A blow-off tool has two nozzles, and one must lead so that it can enter pockets. This part carries that nozzle out from its air block. Distances run outward from the block's face.

- Block: female G1/8, 8 mm of thread.
- Nozzle end: a socket 13 mm long with G1/8 right through, shared with the nozzle's own 6 mm thread.
- The nozzle stands 27 mm beyond the socket.
- The tool's other nozzle ends at 61.2 mm. The leading tip must be at least 25 mm ahead of it.
- Air at 5 bar for a 1.5 mm jet.
- A 50 N sideways knock on the nozzle's tip must not bend it.
- It works bare in water mist and sanding dust.
- 300 a year.

The lead sets the length: 61.2 + 25 − 13 − 27 gives at least 46.2 mm between the shoulders. 51 mm puts the tip 30 mm ahead.

It is turned from Ø12 bar in stainless 303, which stands the wet without a coating and cuts well. Both ends are alike: a 6 mm long G1/8 thread, so that two fit into the 13 mm socket, with a relief 1.5 mm wide that lets the shoulder seat. Either end can go into the block.

The weakest place is the relief next to the block, Ø8.4 outside and Ø5 inside. A knock bends it with 50 × 91 / 51 mm³ = 89 MPa, well below the steel's yield of about 240.

The 5 mm bore has 11 times the jet's area, so the pressure arrives at the nozzle.

CAD program (OpenSCAD, mm):

```openscad
// Lance.

$fn = 96;

G_EIGHTH = 9.728;  // ISO 228 G1/8
AIR_WAY = 5;
LANCE = [12, 51];  // diameter, free length
SPIGOT = 6;  // length of the fittings' threads
G_RELIEF = [1.5, 8.4];  // width, root diameter

// From a shoulder on z = 0 down to the tip.
function threaded_end(d, relief) =
    let (width = relief[0], root = relief[1])
    [
        [root / 2, 0],
        [root / 2, -width],
        [d / 2, -width],
        [d / 2, 0.7 - SPIGOT],
        [d / 2 - 0.7, -SPIGOT]
    ];

LANCE_END = concat(
    [[LANCE[0] / 2, 0]],
    threaded_end(G_EIGHTH, G_RELIEF),
    [[AIR_WAY / 2, -SPIGOT]]
);
LANCE_PROFILE = concat(
    [for (i = [len(LANCE_END) - 1 : -1 : 0]) [LANCE_END[i][0], LANCE[1] - LANCE_END[i][1]]],
    LANCE_END
);

rotate_extrude()
    polygon(LANCE_PROFILE);
```
